- Two hardened steel plates, each 2.5 mm thick, stand 6.4 mm apart in a pair of crimping pliers. This pin holds them at that distance near the neck and anchors the return spring.
- Each plate has a 3.1 mm hole for it. The pin must tie the plates together for good.
- Datum: the middle plane between the plates.
- The spring is 5.8 mm outside, of 0.85 mm wire, and lies between the plates. Its far hook sits 0.5 mm behind the middle plane. Its near hook goes round this pin and must not wander along it.
- Pull: up to about 25 N, across the pin, at every stroke.
- Dry, dusty surroundings with some oil.
- 100,000 a year.

With only 25 N to carry, this pin needs no hardness. It does need ends that can be upset. Soft cold-heading steel C10C does both, and heading suits the volume.

The shoulder is 4 mm in diameter and 6.4 mm long, so its end faces set the plates' distance. The ends fill the 3.1 mm holes and are upset into 3.9 mm heads only 0.3 mm high.

A neck 1 mm wide and 3.3 mm in diameter takes the 0.85 mm hook and keeps it in place. I put it 0.3 mm in front of the middle plane. The far hook is 0.5 mm behind, so the middle of the coil runs within 0.1 mm of the centre. That matters, because a 5.8 mm coil in a 6.4 mm gap has only 0.3 mm to spare on each side. The pin is blackened before it is riveted.

The part in CadQuery (millimetres):

```python
"""Anchor pin."""

import cadquery as cq

PLATE_T = 2.5
GAP = 6.4
FACE = GAP / 2 + PLATE_T
NECK_D = 3.3
NECK_W = 1
NECK_Z = 0.3
ANCHOR_PIN = (4, 3.1, 3.9)
PIN_HEAD = 0.3


def groove(z, diameter, width):
    """The ring that is taken out of a pin, from z upward."""
    return (
        cq.Workplane("XY", origin=(0, 0, z))
        .circle(diameter)
        .circle(diameter / 2)
        .extrude(width)
    )


def shoulder_pin(shoulder, end, head):
    """Spaces the side plates; its ends are upset to fill their holes and form the heads."""
    return (
        cq.Workplane("XY")
        .cylinder(2 * (FACE + PIN_HEAD), head / 2)
        .edges("%CIRCLE")
        .fillet(0.25)
        .cut(groove(-FACE, end, 2 * FACE))
        .union(cq.Workplane("XY").cylinder(GAP, shoulder / 2))
    )


pin = shoulder_pin(*ANCHOR_PIN)
pin = pin.cut(groove(NECK_Z - NECK_W / 2, NECK_D, NECK_W))  # takes the spring's hook

result = pin
```
